A fixed guard is needed for the middle of each long side of a wine press, between people and the turning drum. y counts from the drum's axis, z from the floor, in mm.

- It is held at both ends by ribs whose facing sides are 1,510 apart.
- The drum's hatch sweeps a radius of 1,148 round the axis at z 1,612. Keep at least 10 away.
- The press travels by lorry: nothing beyond y 1,275.
- The guard's top is level with its neighbours at z 1,657. An emergency cord runs above it at z 1,720.
- A frame beam lies below, from y 872 to 952, with its top at z 608. Juice and wash water running down the guard's inside must fall behind the beam, not on it.
- Hose jets, fruit acid, caustic, and people leaning on it.
- 40 a year.

The guard is a single sheet of 1.5 mm stainless 304, laser cut and folded. At 40 a year, straight bends on an ordinary brake make the curved shape without a special tool.

From the top, an upright face stands at y 1,225, inside the lorry's limit. At z 1,350 the sheet starts to turn in below the drum, in seven facets of 118 mm, each 7.5° further round. This carries it over the beam.

The last fold turns down into a drip lip. Its edge lies 71 mm behind the beam and 18 mm below the beam's top, so water leaves the sheet where it can't reach the beam.

The upper edge is folded 60 mm inward. This stiffens the side that people lean on, and gives them a bend to touch instead of a cut edge. It still clears the sweeping hatch by 18 mm.

CAD program (build123d, mm):

```python
"""Middle guard."""

from math import acos, cos, radians, sin, tan
from build123d import *

GUARD_Y, GUARD_TOP, GUARD_KNEE, GUARD_T = 1225, 1657, 1350, 1.5
FACET_W, FACET_TURN, FACETS = 118, 7.5, 7
DRIP_LIP = (801, 590)
GUARD_BEND_R, CREASE_R = 3, 50  # in a die of 20; a crease this shallow stays wide
GUARD_MIDDLE_HALF = 760
GUARD_RIB_T = 5
FACET_POINTS = [(GUARD_Y - FACET_W * sum(sin(radians(FACET_TURN * i)) for i in range(k + 1)),
                 GUARD_KNEE - FACET_W * sum(cos(radians(FACET_TURN * i)) for i in range(1, k + 1))) for k in range(FACETS + 1)]
Z = Vector(0, 0, 1)


def rounded_edges(points, closed):
    """Lines through (u, v) or (u, v, corner radius)."""
    corners, runs = [Vector(p[0], p[1]) for p in points], []
    for k, (point, here) in enumerate(zip(points, corners)):
        if len(point) < 3:
            runs.append([here])
            continue
        back, on = (corners[k - 1] - here).normalized(), (corners[(k + 1) % len(points)] - here).normalized()
        half, r = acos(back.dot(on)) / 2, point[2]
        runs.append([here + back * (r / tan(half)), here + (back + on).normalized() * (r / sin(half) - r), here + on * (r / tan(half))])
    edges = []
    for run, following in zip(runs, runs[1:] + runs[:closed]):
        if len(run) == 3:
            edges.append(Edge.make_three_point_arc(*run))
        if (following[0] - run[-1]).length > 1e-6:
            edges.append(Edge.make_line(run[-1], following[0]))
    return edges


def outline(points, plane=Plane.XY):
    """A sketch from corner points, each with a radius if it has one."""
    if sum(a[0] * b[1] - a[1] * b[0] for a, b in zip(points, points[1:] + points[:1])) < 0:
        points = points[::-1]
    return plane * Face(Wire(rounded_edges(points, True)))


def beside(points, distance):
    """The line through points, moved to its left."""
    corners = [Vector(p[0], p[1]) for p in points]
    normals = [Z.cross(b - a).normalized() for a, b in zip(corners, corners[1:])]
    moved = [c + (m + n) * (distance / (1 + m.dot(n))) for c, m, n in zip(corners, normals[:1] + normals, normals + normals[-1:])]
    return [(p.X, p.Y) for p in moved]


def bend_radius(t):
    """Inside radius on the brake."""
    return t if t < 3 else {3: 5, 4: 6.5, 5: 8, 6: 12}[t]


def bent_section(points, t, plane=Plane.XY, radius=None, crease=None):
    """Section of a folded sheet: one face runs through points, the metal lies to its left (t < 0: right). crease: radius of folds under 10 degrees."""
    near, far = list(points), beside(points, t)
    for k in range(1, len(points) - 1):
        a, b, c = (Vector(*p) for p in points[k - 1:k + 2])
        outer = (b - a).cross(c - b).Z * t > 0
        r = crease if crease and (b - a).get_angle(c - b) < 10 else radius or bend_radius(abs(t))
        near[k], far[k] = (*near[k], r + abs(t) * outer), (*far[k], r + abs(t) * (not outer))
    return outline(near + far[::-1], plane)


GUARD_INNER_Y = GUARD_Y - 60

with BuildPart() as part:
    line = [(GUARD_INNER_Y, GUARD_TOP), (GUARD_Y, GUARD_TOP), *FACET_POINTS, DRIP_LIP]
    extrude(bent_section(line, -GUARD_T, Plane.YZ, GUARD_BEND_R, CREASE_R), GUARD_MIDDLE_HALF - GUARD_RIB_T, both=True)

result = part.part
```
